A mains power strip has to be held on the wire mat of a cart's bottom shelf so that a 150 N pull on its cord, when someone wheels off still plugged in, doesn't loosen it. Design what goes between them.

Take the strip's centre as the datum, with y along its length. The strip is 44 x 180 mm, with 12 mm wide ears that take M4 screws at (0, ±103.25). Its earth lead ends in an M4 ring terminal, 8 mm across, which needs a screw of its own close to one ear. The mat's 3 mm steel wires run along x, 29.5 mm apart, one of them through the datum. A 7.94 mm rod runs beneath them along y, at x = 25. Lock nuts go on from below. The shelf is welded steel, plated as a whole. 500 a year.

The pull should go into many wires, so I make a flat steel plate and weld it to the mat before plating. At 220 mm long it crosses seven wires. Its 60 mm width reaches x = 30 and so covers the rod beneath, which backs up the wires there.

The ears' holes, 4.5 mm for M4, fall midway between wires, where the lock nuts have 26.5 mm of room. A sideways pull falls almost wholly on the ear next to the cord: 150 N is about 17 MPa of shear in its M4 screw.

The third hole is for the earth alone, 14 mm beside one ear's. The terminal then clears the ear by 4 mm, and its nut still clears the rod. Loosening the strip leaves the earth connected.

Mild steel 1.9 mm thick welds to the wires and is laser cut, which needs no tool for 500 a year. The corners are rounded by 5 mm.

The model, in CadQuery:

```python
"""Splitter plate."""

import cadquery as cq

WIRE_PITCH = 29.5
CORNER_R = 5
SCREW_HOLE = 4.5
MOUNT_W, MOUNT_L, MOUNT_T = 60, 220, 1.9  # plate under the strip and over a cross rod: it takes the cord's pull
EAR_Y = 3.5 * WIRE_PITCH
MOUNT_SCREWS = [(0, EAR_Y), (0, -EAR_Y), (14, -EAR_Y)]  # two for the ears, one for the earth alone

plate = (
    cq.Workplane("XY")
    .box(MOUNT_W, MOUNT_L, MOUNT_T, centered=(True, True, False))
    .edges("|Z")
    .fillet(CORNER_R)
    .faces(">Z")
    .workplane(origin=(0, 0, MOUNT_T))
    .pushPoints(MOUNT_SCREWS)
    .hole(SCREW_HOLE)
)

result = plate
```
